This is the right half of the painted skirt round a cargo trailer's body, which is widest at a crease and tucks in above and below it; in mm, x is from the centre plane, y forward from the axle and z up. The skirt is measured with the body level; on the trailer the body is tipped nose down by 1.1 degrees about y = 100, z = 417, and the tyre and brake are given as the trailer stands. It meets the left half at x = 0, ends under a flange at z = 413, and is carried by brackets behind its upper 25 mm; at the tail a separate radar cover fills an opening from z = 383 up, 115 wide from the centre at the foot and 176 at the top. A 410 × 50 tyre stands at x = 280 with its axle at z = 205 and leans in 3 degrees, the brake beside it must stay in reach up to y = 80 and z = 230, and 200 halves are needed a year for sun, rain and stones.

A large, curved skin in this number is a job for vacuum forming: ABS, 3 mm thick, which takes stone knocks and paint. A full ring would lock on its mould, as it narrows both above and below the crease. A half, split at x = 0, draws off sideways. For that draw, nose and tail come to a slight peak at the centre, a slope of 6 in 100, which gives about 3 degrees of draft.

At the crease the skin reaches x = 241 and clears the leaning tyre by about 7 mm.

The lower edge is trimmed on a router. It rises in a slanted arch over the hub, so the brake can be reached with the body on. Ahead of the hub it drops to about z = 190, and then climbs to z = 332 at the nose. The opening for the radar cover is cut in the same setting. The top is trimmed 0.15 mm below the flange, to leave room for glue.

The part in build123d (millimetres):

```python
"""Right lower shell."""

import math
from functools import cache
from build123d import *

WALL = 3
GLUE = 0.15  # bond lines
SEAM = 0.18  # straps bonded behind the seam join the two halves; a trimmed gap of up to 1.5 is filled and sanded before painting, and is drawn as the hairline that stays
PEAK = 0.06  # the plans come to a slight peak at both ends, which is the draft of the half shells
BELT_PLAN = (-92, 160, 601, 233, 3.4, 2.6)
WAIST_Z, WAIST_INSET = 417, 7
CREASE_PLAN = (-145, 160, 622, 241, 3.3, 2.6)
CREASE_Z = (280, 282, 290, 335, 380, 394, 398, 400, 400, 398, 392, 386, 384)  # every 15 degrees from tail to nose
FACET_PLAN = (-147, 160, 636, 235, 3.6, 2.6)
FACET_Z = (228, 228, 228, 230, 236, 250, 275, 325, 355, 366, 365, 361, 360)
SKIRT_PLAN, SKIRT_Z = (-140, 160, 600, 222, 3.6, 2.3), 170
TAIL_HEM_Z, NOSE_HEM_Z, ARCH_TIP_Z = 246, 332, 190
HEM = [(-170, TAIL_HEM_Z, 0), (-118, TAIL_HEM_Z, 20), (55, 304, 30), (90, 245, 100), (104, ARCH_TIP_Z - 4, 4),
       (300, 273, 600), (460, NOSE_HEM_Z, 300), (660, NOSE_HEM_Z, 0)]  # y, z, radius
BAND = [(188, WAIST_Z + 2), (115, 383, 6)]  # x, z, radius of the corners on one side
FLANGE_T = 3
FLANGE_GAP = 1
DECK_Z = WAIST_Z - FLANGE_GAP - FLANGE_T


def ring(plan, z, inset=0):
    """A closed line round the body, as a function of the angle from the tail. z is a height, or a row of heights."""
    tail, widest, nose, half, tail_n, nose_n = plan

    def point(angle):
        s, c = math.sin(math.radians(angle)), math.cos(math.radians(angle))
        n, reach = (tail_n, widest - tail) if c > 0 else (nose_n, nose - widest)
        r = (abs(s) ** n + abs(c) ** n) ** (-1 / n)
        x, height = (half - inset) * r * s, z
        if isinstance(z, tuple):
            last = len(z) - 1
            k, u = divmod(angle * last / 180, 1)
            weights = ((1 - u) ** 3, 3 * u**3 - 6 * u * u + 4, -3 * u**3 + 3 * u * u + 3 * u + 1, u**3)
            height = sum(w * z[last - abs(last - abs(int(k) + i - 1))] for i, w in enumerate(weights)) / 6
        return Vector(x, widest - (reach - inset - PEAK * (math.hypot(x, 6) - 42)) * r * c, height)

    return point


def loop(line):
    """The ring as a closed spline, with its seam on the left flank."""
    return Edge.make_spline([line(a) for a in range(-90, 270, 5)], periodic=True, parameters=list(range(73)))


def bezier(span, u):
    return span[0] * (1 - u) ** 2 + span[1] * (2 * u * (1 - u)) + span[2] * u * u


@cache
def spans(rows, angle):
    """The upright section at one angle: crowned flanks from ring to ring, and the rounds between them."""
    out = []
    for (low, ease, crown), (high, next_ease, _) in zip(rows, rows[1:]):
        a, b = low(angle), high(angle)
        length, middle = (b - a).length, (a + b) / 2
        if crown == "dome":
            middle = Vector(middle.X, middle.Y, b.Z)
        elif crown:
            middle += (high(angle + 1) - high(angle - 1)).cross(b - a).normalized() * (length**2 / 4 / crown)
        p, q = ease / length, 1 - next_ease / length
        start, half, end = (bezier((a, middle, b), u) for u in (p, (p + q) / 2, q))
        if out:
            out.append((out[-1][2], a, start))
        out.append((start, half * 2 - (start + end) / 2, end))
    return out


def on_skin(rows, angle, band, u, depth=0):
    """The point that lies depth under the skin, at the fraction u of one band."""
    before, here, after = (spans(rows, angle + d)[band] for d in (-0.5, 0, 0.5))
    normal = (bezier(after, u) - bezier(before, u)).cross(bezier(here, u + 0.01) - bezier(here, u - 0.01))
    return bezier(here, u) - normal.normalized() * depth


@cache
def skin(rows, depth=0):
    """The solid inside a skin. Rows run upward: (ring, ease of its crease, crown radius of the flank above it)."""
    count = 4 * (2 * len(rows) - 3)

    def point(k, angle):
        band = min(k, count - 1) // 4
        p = on_skin(rows, angle, band, k / 4 - band, depth)
        if k in (0, count):  # the end rings stay flat
            p = Vector(p.X, p.Y, on_skin(rows, 90, band, k / 4 - band, depth).Z)
        return p

    wires = [Wire([loop(lambda angle: point(k, angle))]) for k in range(count + 1)]
    bands = [face for k in range(0, count, 4) for face in Shell.make_loft(wires[k:k + 5]).faces()]
    return Solid(Shell([Face(wires[0]), *bands, Face(wires[-1])])).fix()


LOWER = ((ring(SKIRT_PLAN, SKIRT_Z), 0, 0), (ring(FACET_PLAN, FACET_Z), 5, 2500), (ring(CREASE_PLAN, CREASE_Z), 4, 300),
         (ring(BELT_PLAN, DECK_Z + 5, WAIST_INSET + 4), 0, 0))


def zone(x, y, z):
    """A block from three (low, high) pairs."""
    return Solid.make_box(x[1] - x[0], y[1] - y[0], z[1] - z[0], Plane((x[0], y[0], z[0])))


def rounded_outline(corners):
    """A face from (x, y) or (x, y, radius) corners."""
    face = Face(Wire.make_polygon([c[:2] for c in corners]))
    if face.normal_at().Z < 0:
        face = Face(Wire.make_polygon([c[:2] for c in corners[::-1]]))
    for c in corners:
        if len(c) > 2 and c[2]:
            face = face.fillet_2d(c[2], [face.vertices().sort_by_distance((c[0], c[1], 0))[0]])
    return face


def above(line, top, raised=0):
    """All that lies between a line of the side view and the height top."""
    face = rounded_outline([*line, (line[-1][0], top), (line[0][0], top)])
    if raised:
        face = Face(face.outer_wire().offset_2d(-raised))
    return Solid.extrude(Plane.YZ.offset(-300) * face, (600, 0, 0))


def tail_window(corners, grow=0):
    """A symmetric window through the tail."""
    face = rounded_outline([*corners, *[(-c[0], *c[1:]) for c in corners[::-1]]])
    if grow:
        face = Face(face.outer_wire().offset_2d(grow))
    return Solid.extrude(Plane.XZ * face, (0, -200, 0))


LONG = (-200, 700)
RIGHT = (SEAM / 2, 300)


@cache
def make_right_lower_shell():
    with BuildPart() as shell:
        add(skin(LOWER))
        add(above(HEM, DECK_Z - GLUE) & zone(RIGHT, LONG, (0, 700)), mode=Mode.INTERSECT)
        add(skin(LOWER, WALL), mode=Mode.SUBTRACT)
        add(tail_window(BAND), mode=Mode.SUBTRACT)
    return shell.part


result = make_right_lower_shell()
```
